Four M6 screws clamp each arm of a serving robot to a 4 mm steel plate inside its torso, and this part gives them their threads. The screws come from outside on a 36 mm circle, 90° apart with the first 22° off the horizontal, and are tightened to 7 N m, about 5.8 kN each. Nobody can reach behind the plate with a spanner once the torso is closed. A sensor lead passes through the middle from a 14 mm bore. Two upright posts limit the room behind the plate to 27 mm on one side of the centre and 31 mm on the other. The yearly need is 200.

Threads in the 4 mm plate itself would be only four pitches long and would shear at about 115 MPa, close to what mild steel bears. Loose nuts cannot be held. So the threads go into a separate ring of 6 mm steel, welded to the back of the plate, where it can neither turn nor fall. Six millimetres bring the shear down to 5,800 / (π × 5.4 × 6 × 0.75), about 76 MPa.

The outside is 52 mm: 5 mm of metal beyond each thread, and 1 mm clear of the nearer post. The 22 mm bore leaves 4 mm inside the threads and lets the lead pass without touching an edge. S235 welds readily to the plate. The ring is laser cut flat with its four holes, then tapped M6.

The model, in OpenSCAD:

```openscad
// Nut ring. Welded to the back of the torso's steel plate: takes the arm's screws.

$fn = 96;

upper_swing = 23;
nut_ring = [52, 22, 6];  // outer diameter, inner diameter, thickness
hub_screw_r = 18;
hub_screw_d = 6;
eps = 0.01;

hub_angles = [for (angle = [45, 135, 225, 315]) angle - upper_swing];

module washer(outer, inner, thickness) {
    linear_extrude(thickness)
        difference() {
            circle(d = outer);
            circle(d = inner);
        }
}

module polar(radius, angles) {
    for (a = angles)
        rotate([0, 0, a])
            translate([radius, 0, 0])
                children();
}

difference() {
    washer(nut_ring[0], nut_ring[1], nut_ring[2]);
    polar(hub_screw_r, hub_angles)
        translate([0, 0, -eps])
            cylinder(d = hub_screw_d, h = nut_ring[2] + 2 * eps);
}
```
